One piece should both seal the end of an air cylinder's bore and stop its piston. We need 6,000 a year.

The bore is a rounded rhombus, 62 x 26.8 mm, closed at the top by a plastic belt. The end cover has a 2 mm deep recess of the same outline. Measure from the recess's floor, on the bore's axis:
- An aluminium ring passes through your part and holds it: 14 mm in diameter up to 5 mm, then a 17 mm flange up to 6.5 mm. Air enters through its 6.5 mm bore.
- The piston's flat nose must first touch at 12 mm. Its outline is the bore's, 4 mm smaller all round. Five round holes, 12.5 mm deep, lie in a row across its width: 10.6 mm in diameter on the axis, then 7 mm at 11.2 mm and 4.6 mm at 19.6 mm to either side.

Each blow brings 1 J, with 1,005 N of air thrust still behind the piston. The piston must never strike the ring, and air must get behind its nose to start it again. Pressure is 0.8 MPa; the air carries grease.

Sealing and stopping both suit rubber; I take NBR of 80 Shore A, which stands the grease, and compression mould it.

The plug is 9 mm thick. A bead 5.5 mm from the floor stands 1.1 mm proud of the bore's outline, and presses on bore and belt alike. It is also where the mould parts.

The hole is 13.4 mm, 0.3 mm a side tight on the ring. Under the flange the rubber is 6 mm thick in a 5 mm gap, so the ring squeezes it against the cover.

Two pads stand 3 mm higher and reach the nose at 12 mm, where its holes take about a fifth of their bearing area. The 20 mm between them lets air spread over the nose at the start. Their tips are 5.5 mm above the ring. I estimate 3.4 mm of squeeze under the full blow, still to be tested, so the blow ends on rubber.

The part in FreeCAD (millimetres):

```python
"""End gasket. A plug of 80 Shore A that seals the bore's end, with two pads that the piston strikes. They give about 1.3 mm
under full thrust, and the air starts the piston through the gap between them. The support ring lies sunk
5.5 mm behind their tips, so that a blow ends on rubber. y = 0 is the floor of the recess."""

import FreeCAD as App
import Part
from FreeCAD import Vector
from math import cos, radians, sin, tan

SLOPE = 14                            # of the bore's flanks
EDGE = 0.4                            # a side, round the ring's flange
PLAY = 0.2                            # a side, between a moulding and its seat
BORE_W = 62
BORE_END_R = 8.5
BORE_CROWN_R = 32
BORE_END_X = BORE_W / 2 - BORE_END_R
BORE_HALF_H = (BORE_END_R - BORE_CROWN_R) / cos(radians(SLOPE)) + BORE_END_X * tan(radians(SLOPE)) + BORE_CROWN_R
GASKET_L, GASKET_CREST, GASKET_BEAD, GASKET_GRIP, GASKET_WEB = 9, 5.5, 1.1, 0.3, 6
BUMPER_X, BUMPER_INSET, BUMPER_R, BUMPER_H = 10, 3, 3, 3
RING_D = 14
RING_FLANGE_D = 17
ALONG = Vector(0, 1, 0)


def line(p, q):
    return Part.LineSegment(p, q).toShape()


def arc(p, q, r):
    return Part.Arc(p, q, r).toShape()


def rhombus(y, inset=0):
    """The bore's outline across the cylinder at y, moved inward by inset."""
    s, c = sin(radians(SLOPE)), cos(radians(SLOPE))
    crown_r, end_r = BORE_CROWN_R - inset, BORE_END_R - inset
    tip = BORE_W / 2 - inset
    a = (crown_r * s, BORE_HALF_H - BORE_CROWN_R + crown_r * c)
    b = (tip - end_r + end_r * s, end_r * c)
    edges = []
    for k in (1, -1):
        edges += [
            arc(Vector(k * b[0], y, -k * b[1]), Vector(k * tip, y, 0), Vector(k * b[0], y, k * b[1])),
            line(Vector(k * b[0], y, k * b[1]), Vector(k * a[0], y, k * a[1])),
            arc(Vector(k * a[0], y, k * a[1]), Vector(0, y, k * (BORE_HALF_H - inset)), Vector(-k * a[0], y, k * a[1])),
            line(Vector(-k * a[0], y, k * a[1]), Vector(-k * b[0], y, k * b[1])),
        ]
    return Part.Wire(edges)


def rhombic_body(stations):
    """A body along y through (y, inset) stations of the bore's outline."""
    return Part.makeLoft([rhombus(y, inset) for y, inset in stations], True, True)


def pad_outline(y, inset=0):
    """The outline of the pad on the +x side at y, moved inward by inset."""
    s, c = sin(radians(SLOPE)), cos(radians(SLOPE))
    r, end_r = BUMPER_R - inset, BORE_END_R - BUMPER_INSET - inset
    # centre of the rounded corner between the inner side and the flank
    x = BUMPER_X + BUMPER_R
    z = ((BORE_END_X - x) * s + BORE_END_R - BUMPER_INSET - BUMPER_R) / c
    middle = radians(135 - SLOPE / 2)
    inner = (x - r, z)
    bend = (x + r * cos(middle), z + r * sin(middle))
    flank = (x + r * s, z + r * c)
    end = (BORE_END_X + end_r * s, end_r * c)

    def at(p, k):
        return Vector(p[0], y, k * p[1])

    return Part.Wire([
        line(at(inner, -1), at(inner, 1)),
        arc(at(inner, 1), at(bend, 1), at(flank, 1)),
        line(at(flank, 1), at(end, 1)),
        arc(at(end, 1), Vector(BORE_END_X + end_r, y, 0), at(end, -1)),
        line(at(end, -1), at(flank, -1)),
        arc(at(flank, -1), at(bend, -1), at(inner, -1)),
    ])


gasket = rhombic_body([(0, PLAY), (GASKET_CREST - 1.5, PLAY), (GASKET_CREST, -GASKET_BEAD), (GASKET_L, 1)])

top = GASKET_L + BUMPER_H
pad = Part.makeLoft([pad_outline(GASKET_L), pad_outline(top, BUMPER_H * tan(radians(10)))], True, True)
pad = pad.makeFillet(0.8, [e for e in pad.Edges if e.CenterOfMass.y > top - 0.01])
gasket = gasket.multiFuse([pad, pad.rotated(Vector(0, 0, 0), ALONG, 180)]).removeSplitter()

gasket = gasket.cut(Part.makeCylinder(RING_D / 2 - GASKET_GRIP, GASKET_L, Vector(0, 0, 0), ALONG))
gasket = gasket.cut(Part.makeCylinder(RING_FLANGE_D / 2 + EDGE, GASKET_L, Vector(0, GASKET_WEB, 0), ALONG))

result = gasket
Part.show(result)
```
